A brush turns in spray on a solar-panel washer. This cover section keeps the water in and lets the operator see the bristles. Heights are above the running plane, widths from the middle.

- Brush: 320 diameter, axis at 0, 155.
- Its lower edges stand in slots of the side rails, 8.2 wide, centred at ±300, open at 72 and bottomed below 60.
- The length available is 650. At one end a band 45 wide covers the joint with the next section; it has a 4.9 hole on each slope, at ±170, 11 from the joint.
- At the other end a cover overlaps by 10.
- Band and cover have a gable form inside: top at 350, 120 wide, slopes of 41.5°.
- The frame is aluminium. Sun, heat, knocks.
- 80 a year.

It has to be clear and survive knocks, so I take 2 mm polycarbonate sheet. Plain sheet yellows and turns brittle in the sun, so it must be a UV-protected grade, bent with the protected face outside. A gable needs only four straight bends, made hot over a simple form. That suits 80 a year better than a moulding tool. The inside radius is 6, three thicknesses.

The outside follows the band and cover at 350 high. The slopes pass 24 mm from the bristles. The lower edges reach down to 63, 9 into the slots, and lie against their outer lips, so the rails hold the sides.

Only the banded end has holes, one on each slope. They are 5.5, with room round a 4.8 rivet. The other end just slides under its cover. The sheet is 648 long, 1 short at each end, because it grows about 0.8 mm more than the aluminium frame over 30 °C.

CAD program (CadQuery, mm):

```python
"""Outer hood. Widths lie along x, heights above the running plane along y, and the length along z from its middle; the banded end is at -z."""

import math
import cadquery as cq

SIDES = (-1, 1)  # near, far
HOOD_HALF = 1380
BAND_PITCH = 730
SIDE_Y, SHOULDER_H, TOP_Y, TOP_H = 320, 120, 60, 350  # the gable section of hood, bands and covers
RAIL_Y = 300
SLOT = 8.2
HOOD_T, HOOD_R, HOOD_GAP, HOOD_FOOT = 2, 6, 1, 63
RIVET_Y = 170
RIVET_U = 11


def sin(angle):
    return math.sin(math.radians(angle))


def cos(angle):
    return math.cos(math.radians(angle))


SLANT = math.degrees(math.atan2(TOP_H - SHOULDER_H, SIDE_Y - TOP_Y))


def gable(out, low, side=SIDE_Y):
    """The gable section, grown by out, from the height low on one side to the same on the other."""
    y, rise = side + out, sin(SLANT) / cos(SLANT)
    top = TOP_Y + out * sin(SLANT / 2) / cos(SLANT / 2)
    half = [(y, low), (y, TOP_H + out - (y - top) * rise), (top, TOP_H + out)]
    return half + [(-a, b) for a, b in reversed(half)]


def on_slant(s, z, y=RIVET_Y):
    """A place on a slant of the gable, at the rivets' line unless y is given, with its z outward."""
    origin = (s * y, TOP_H - (y - TOP_Y) * sin(SLANT) / cos(SLANT), z)
    return cq.Plane(origin=origin, xDir=(0, 0, 1), normal=(s * sin(SLANT), cos(SLANT), 0))


length = HOOD_HALF - BAND_PITCH
rivets = (-1,)


def gable_block(out, r):
    """The gable section as a solid block, its bends rounded to r."""
    return (
        cq.Workplane("XY")
        .polyline(gable(out, HOOD_FOOT, RAIL_Y + SLOT / 2 - 0.3))
        .close()
        .extrude(length / 2 - HOOD_GAP, both=True)
        .edges("|Z and (not <Y)")
        .fillet(r)
    )


sheet = gable_block(0, HOOD_R + HOOD_T).cut(gable_block(-HOOD_T, HOOD_R))

for s in SIDES:
    for e in rivets:
        place = on_slant(s, e * (length / 2 - RIVET_U))
        sheet = sheet.cut(cq.Workplane(place).circle(5.5 / 2).extrude(2 * HOOD_T, both=True))

result = sheet
```
